Each upper arm of our robot has a yoke at the shoulder that needs covering front and back. One shape must serve all four places, 120 a year.

Origin: where the shoulder's roll axis (Y) meets the arm's axis (Z up). This cover takes the −Y side; its twin, turned half round, meets it at y 0.

- Yoke arm: 58 mm wide, down to z −94; outer face at y −55. A 3 mm lead lies on it in a loose turn of 27 mm radius, out to y −58.5, and must stay free to move.
- Shoulder housing: turns inside the yoke, out to y −44, above z −56.
- Yoke base: 80 mm wide, face at y −34, M3 threads at x ±34.6, z −86.
- Motor flange: 80 mm across, below z −94.
- Torso: 78 mm from the arm's axis on one side.

Knocks only; painted, indoors.

At 120 a year a mould for a bevelled cap that runs into half a sleeve does not pay, so it is printed in PA12 powder and painted. The wall is 2.5 mm, but thins to 1.4 mm along the bevel's outer edge and to 1.3 mm under the ring grooves.

The cap's flat face lies at y −62, so its inside is at −59.5 and leaves 1 mm over the lead. Its rim has 51 mm radius, well short of the torso. Above z −56 everything behind y −44.5 is cut away, so the turning housing passes with 0.5 mm.

Below, the sleeve wraps half the yoke's base and ends at z −109. It is bored to 82 mm there to clear the motor flange. Two sunk M3 screws in 10 mm bosses hold it on the base.

The part is symmetrical left to right and stops 0.3 mm before y 0, so two of them close round the arm with a 0.6 mm seam. Ring grooves and six small holes mark the joint's centre.

The model, in build123d:

```python
"""Shoulder cover."""

import math
from dataclasses import dataclass
from functools import cache
from build123d import *

ADD = Mode.ADD
CUT = Mode.SUBTRACT
X, Y, Z = Vector(1, 0, 0), Vector(0, 1, 0), Vector(0, 0, 1)
FAR = 200  # right through


def frame(origin, way, across=None):
    """A place whose Z points along way."""
    return Location(Plane(origin, x_dir=across, z_dir=way))


def polar(r, angle, centre=(0, 0)):
    return centre[0] + r * math.cos(math.radians(angle)), centre[1] + r * math.sin(math.radians(angle))


def circle_of(d, count, start=0):
    return [polar(d / 2, start + 360 * k / count) for k in range(count)]


WALL = 2.5
SEAM = 0.6
RELIEF = 1.2
SHOULDER_PANEL = 62
BOSS_D = 10
BOSS_FLOOR = 2.5
CLEAR = {2.5: 2.9, 3: 3.4, 4: 4.5, 5: 5.5, 6: 6.6, 8: 9}
COUNTERBORE = {2.5: 5.2, 3: 6.2, 4: 7.5, 5: 9, 6: 11, 8: 14}
PROUD = 2
FLANGE_T = 5
SPIGOT = 2
TUBE_PAST = 1.6
SHIELD_T = 6
BOARD_T = 1.6
WAVE_GAP = 1
SOLENOID_ANGLE = 240


@dataclass(frozen=True)
class Drive:
    """A hollow joint unit. Its output face is z = 0 and looks along +Z."""
    name: str
    flange: float  # diameter, its screw circle and screw size
    circle: float
    bolt: float
    body: float  # diameters of housing and stator
    stator: float
    hub: float  # diameter of the output, its screw circle and screw size
    out_circle: float
    out_bolt: float
    race: float  # lengths of output bearing, gearing and stator, and what a brake adds
    gear: float
    motor: float
    brake: float
    board: float  # diameter
    mesh: float  # bore of the flexspline, or circle of the cycloidal ring's pins
    ratio: float
    rated: float  # N m and rpm at the output
    peak: float
    rpm: float
    throw: float = 0  # a cycloidal reducer's eccentricity, and the diameters of its ring pins and output studs
    pin: float = 0
    stud: float = 0

    @property
    def wave(self): return not self.throw
    @property
    def thread(self): return 6 if self.wave else 8  # how far screws go into the hardened output flange
    @property
    def web_z(self): return -self.thread - 1
    @property
    def mouth_z(self): return self.gear_z - SPIGOT
    @property
    def teeth_w(self): return round(self.mesh / 8) if self.wave else (self.gear - 3) / 2
    @property
    def cams(self): return [Rot(0, 0, 180 * k) * Pos(self.throw, 0, self.gear_z + 2 + k * (self.teeth_w + 0.5)) for k in (0, 1)]
    @property
    def stud_circle(self): return round(0.7 * self.mesh)
    @property
    def race_z(self): return -PROUD - self.race
    @property
    def gear_z(self): return self.race_z - self.gear
    @property
    def seat_z(self): return self.gear_z - FLANGE_T
    @property
    def motor_z(self): return self.seat_z - 2
    @property
    def shield_z(self): return self.motor_z - self.motor - 1
    @property
    def rear_z(self): return self.shield_z + WAVE_GAP
    @property
    def back_z(self): return self.shield_z - SHIELD_T
    @property
    def board_z(self): return self.back_z - self.brake - 3
    @property
    def end_z(self): return self.board_z - (7 if self.board == SMALL_BOARD else 8)
    @property
    def nose_z(self): return self.gear_z + 8 if self.wave else self.race_z - 4
    @property
    def tail_z(self): return self.board_z + 0.7
    @property
    def tube_z(self): return self.board_z - BOARD_T - TUBE_PAST
    @property
    def shield_lock(self): return frame((*polar(self.body / 2, 240), self.back_z + SHIELD_T / 2), (*polar(1, 240), 0))
    @property
    def tie(self): return 25 if self.seat_z < -30 else 20
    @property
    def mounts(self): return circle_of(self.circle, 6, 30)
    @property
    def ties(self): return circle_of(self.circle, 2)
    @property
    def outputs(self): return circle_of(self.out_circle, 6, 30)
    @property
    def dowel(self): return polar(self.out_circle / 2, 60)
    @property
    def posts(self): return circle_of(self.board - 7, 3, 60)
    @property
    def brake_at(self): return Pos(0, 0, self.back_z) * Rot(0, 0, SOLENOID_ANGLE) * Rot(180, 0, 0)
    @property
    def phases(self): return polar(min(self.board / 2 - 3.5, self.stator / 2 - 6), PHASE_ANGLE)
    @property
    def phase_pad(self): return polar(18.4 if self.board == SMALL_BOARD else 29.5, PHASE_ANGLE)
    @property
    def brake_lead(self): return polar(self.board / 2 - 3.5, -42)
    @property
    def plug(self): return (6.2, 10, 5.4) if self.board == SMALL_BOARD else (7, 14, 6.4)  # a set of three: length, width, height
    @property
    def plug_z(self): return self.board_z - BOARD_T - (4.3 if self.board == SMALL_BOARD else 4.8)
    @property
    def inner_plug_y(self): return 5.3 if self.board == SMALL_BOARD else 0
    @property
    def outer_plugs(self): return [(21.5, -5.3)] if self.board == SMALL_BOARD else [(33, -7.3), (33, 7.3)]  # their mouths


SMALL_BOARD = 50
PHASE_ANGLE = 120
H17 = Drive("H17", 80, 72, 3, 64, 60, 58, 32, 4, 9, 11, 16, 7, SMALL_BOARD, 48, -80, 18, 70, 60)


def closed(bends):
    """A face from arcs (three points) and sharp corners (one point), with lines between them."""
    edges = []
    for bend, after in zip(bends, bends[1:] + bends[:1]):
        if len(bend) == 3:
            edges.append(Edge.make_three_point_arc(*bend))
        if (after[0] - bend[-1]).length > 1e-6:
            edges.append(Edge.make_line(bend[-1], after[0]))
    return Face(Wire(edges))


def outline(corners):
    """A polygon of corners (u, v) or (u, v, radius)."""
    points, bends = [Vector(c[0], c[1]) for c in corners], []
    for k, (p, corner) in enumerate(zip(points, corners)):
        r = corner[2] if len(corner) > 2 else 0
        a, b = (points[k - 1] - p).normalized(), (points[(k + 1) % len(points)] - p).normalized()
        half = math.radians(a.get_angle(b)) / 2
        bends.append([p + a * (r / math.tan(half)), p + (a + b).normalized() * (r / math.sin(half) - r), p + b * (r / math.tan(half))] if r else [p])
    return closed(bends)


def belt(circles):
    """The outline that runs anticlockwise round circles (u, v, radius); a negative radius is a hollow, 0 a corner."""
    normals = [math.degrees(math.atan2(b[1] - a[1], b[0] - a[0]) - math.acos((a[2] - b[2]) / math.dist(a[:2], b[:2]))) for a, b in zip(circles, circles[1:] + circles[:1])]
    bends = []
    for k, (u, v, r) in enumerate(circles):
        sweep = (normals[k] - normals[k - 1]) % 360 - 360 * (r < 0)
        bends.append([Vector(polar(r, normals[k - 1] + sweep * t, (u, v))) for t in ((0, 0.5, 1) if r else (0,))])
    return closed(bends)


def disc(d, u=0, v=0):
    return Face(Wire.make_circle(d / 2, Plane((u, v, 0))))


def oblong(u0, u1, v0, v1, r=0):
    return outline([(u0, v0, r), (u1, v0, r), (u1, v1, r), (u0, v1, r)])


def across(axis, level):
    """The sketch plane square to an axis: (y, z) across X, (x, z) across Y, (x, y) across Z."""
    return Plane.YZ.offset(level) if axis == X else Plane.XZ.offset(-level) if axis == Y else Plane.XY.offset(level)


def pad(axis, start, end, sketch, mode=ADD):
    """Extrudes one sketch or several along an axis, from one level to another."""
    sketches = sketch if isinstance(sketch, list) else [sketch]
    return extrude([across(axis, start) * s for s in sketches], amount=abs(end - start), dir=axis * math.copysign(1, end - start), mode=mode)


def pocket(axis, start, end, sketch):
    return pad(axis, start, end, sketch, CUT)


def pegs(places, d, start, end, mode=ADD):
    """Cylinders along the Z of each place."""
    with Locations(*[place * Pos(0, 0, (start + end) / 2) for place in places]):
        Cylinder(d / 2, abs(end - start), mode=mode)


def holes(places, d, start, end):
    pegs(places, d, start, end, CUT)


def spots(way, level, points):
    """Screw places on the face at a level, looking along way."""
    plane = across(Vector(*map(abs, way)), level)
    return [frame(plane.from_local_coords(p), way) for p in points]


def counterbored(places, size, grip, above):
    """Holes for cap screws whose heads bear at each place."""
    holes(places, CLEAR[size], 0, -grip)
    holes(places, COUNTERBORE[size], 0, above)


@cache
def shoulder_cover_body(wall=0):
    """A bevelled teardrop over the yoke's arm, and a whole sleeve round the yoke's base and the motor flange, which the last cut halves."""
    rim = belt([(0, 0, 51 - wall), (-28, -86, 18 - wall), (-18, -98, 12 - wall), (18, -98, 12 - wall), (28, -86, 18 - wall)])
    panel = belt([(0, 0, 39 - wall), (-14, -86, 10 - wall), (-11, -94, 7 - wall), (11, -94, 7 - wall), (14, -86, 10 - wall)])
    with BuildPart() as body:
        loft([across(Y, -22 - wall) * rim, across(Y, -54 + wall / 4) * rim, across(Y, wall - SHOULDER_PANEL) * panel], ruled=True)
        loft([across(Z, z) * oblong(-w + wall, w - wall, -d + wall, d - wall, r - wall) for z, w, d, r in ((-109 - wall / 10, 43.8, 44, 42), (-96 + wall / 2, 45, 50, 22), (-57 + wall, 45, 50, 22))], ruled=True)
    return body.part


SHOULDER_FIXINGS = [p for s in (-1, 1) for p in spots(s * Y, s * 34, [(-34.6, -86), (34.6, -86)])]


def seated(fixings):
    """Where the heads of a cover's screws bear."""
    return [p * Pos(0, 0, BOSS_FLOOR) for p in fixings]


def hollow(room, fixings, reach=95):
    """Takes the room out of a body, and leaves a sunk screw boss down to the frame at each fixing."""
    with BuildPart() as inside:
        add(room)
        holes(fixings, BOSS_D, 0, reach)
    add(inside.part, mode=CUT)
    counterbored(seated(fixings), 3, BOSS_FLOOR, reach)


eyes = circle_of(36, 6)
with BuildPart() as cover:
    add(shoulder_cover_body())
    hollow(shoulder_cover_body(WALL), SHOULDER_FIXINGS[:2])
    pocket(Z, -62, 60, oblong(-41, 41, -44.5, 60))
    pocket(Y, -44.5, 0, oblong(-60, 60, -56, 60))
    pocket(Y, -FAR, RELIEF - SHOULDER_PANEL, [disc(58) - disc(55), disc(20) - disc(15), *(disc(7, *p) for p in eyes)])  # the round cap, its centre ring and six sunk holes
    pocket(Y, -FAR, 2 * WALL - SHOULDER_PANEL, [disc(4.5, *p) for p in eyes])
    pocket(Z, -100, -120, disc(H17.flange + 2))
    pocket(Y, -SEAM / 2, FAR, oblong(-60, 60, -FAR, FAR))

result = cover.part
```
